A drone's granule hopper stands on four load cells and is lifted off often; this part, fixed under the hopper's shoulder, sets it on one cell. Heights are measured down from the shoulder, centred on the cell. The hopper has M4 threads 21 mm ahead and 21 mm behind. The cell's head is 12 mm wide and about 22 mm long, pointed toward the nose. Its top lies 2 mm down, and its wider body starts 14 mm down. A 6.4 mm hole crosses the head from side to side, 7.5 mm down, for locking the hopper. The hopper presses with up to 260 N in a hard landing, and all of its weight must go through the head's top. The rail below is 25 mm wide. Fertiliser dust is everywhere; production takes 1,600 a year.

The foot must locate the hopper without carrying weight anywhere but on the head. I mill it from 6061-T6 and anodise it.

A pocket follows the head's pointed outline with 0.5 mm of play at the sides and back, 0.35 mm along the point's two slopes and 0.29 mm at its tip, so the hopper goes on one way only. The pocket's roof lies 2 mm down and rests on the head. The foot ends at 13 mm, 1 mm short of the cell's body, so no weight passes beside the head. A 1.5 mm chamfer leads the head in as the hopper is lowered.

An M5 thread crosses both side walls, which are 5.5 mm thick. The screw from the outer side enters the head's 6.4 mm hole with play: it holds the hopper down but does not load the cell. With a thread on each side, the same part serves left and right. Ears 4 mm thick take the two M4 screws. At 24 mm wide the foot stays within the rail.

The model, in CadQuery:

```python
"""Hopper foot. Screwed under the hopper's shoulder, it drops over a weighing cell's head. A screw in its outer wall enters the head with play: it holds the hopper down, and all weight stays on the cell."""

import cadquery as cq

ARM_Z = 660
FRAME_H = 60
DECK_Z = ARM_Z + FRAME_H / 2
HOPPER_SEAT = 712
CELL_HEAD = (6, 11, 20)
CELL_PLAY = 0.5
CELL_LOCK_Z = 14.5
FOOT, FOOT_EAR, FOOT_SCREW, FOOT_LEAD = (12, 16, 13), 4, 21, 1.5
SIDES = (1, -1)
CLEAR = {3: 3.4, 4: 4.5, 5: 5.5, 6: 6.6, 8: 9, 12: 12.5, 20: 20.5}


def cell_head(grow=0):
    """Pointed toward the nose, so that the hopper seats one way only."""
    x, y = CELL_HEAD[0] + grow, CELL_HEAD[1] + grow
    points = [(x, x - y - 1), (x, y), (-x, y), (-x, x - y - 1), (0, -y - 1)]
    return cq.Sketch().polygon(points + points[:1]).vertices().fillet(3 + grow)


FOOT_POCKET = HOPPER_SEAT - DECK_Z - CELL_HEAD[2]


def foot_block(half_length, height):
    return (
        cq.Workplane("XY", origin=(0, 0, -height))
        .box(2 * FOOT[0], 2 * half_length, height, centered=(True, True, False))
        .edges("|Z")
        .fillet(4)
    )


pocket = (
    cq.Workplane("XY", origin=(0, 0, -FOOT[2]))
    .placeSketch(cell_head(CELL_PLAY))
    .extrude(FOOT[2] - FOOT_POCKET)
)
pocket_rim = cq.selectors.BoxSelector(
    (-FOOT[0] + 1, -FOOT[1] + 1, -FOOT[2] - 0.1),
    (FOOT[0] - 1, FOOT[1] - 1, -FOOT[2] + 0.1),
    boundingbox=True,
)
lock_hole = (
    cq.Workplane("YZ", origin=(0, 0, DECK_Z + CELL_LOCK_Z - HOPPER_SEAT))
    .circle(5 / 2)
    .extrude(FOOT[0], both=True)
)

foot = (
    foot_block(FOOT_SCREW + 5, FOOT_EAR)
    .union(foot_block(FOOT[1], FOOT[2]))
    .cut(pocket)
    .edges(pocket_rim)
    .chamfer(FOOT_LEAD)
    .faces(">Z")
    .workplane(origin=(0, 0, 0))
    .pushPoints([(0, s * FOOT_SCREW) for s in SIDES])
    .hole(CLEAR[4])
    .cut(lock_hole)
)

result = foot
```
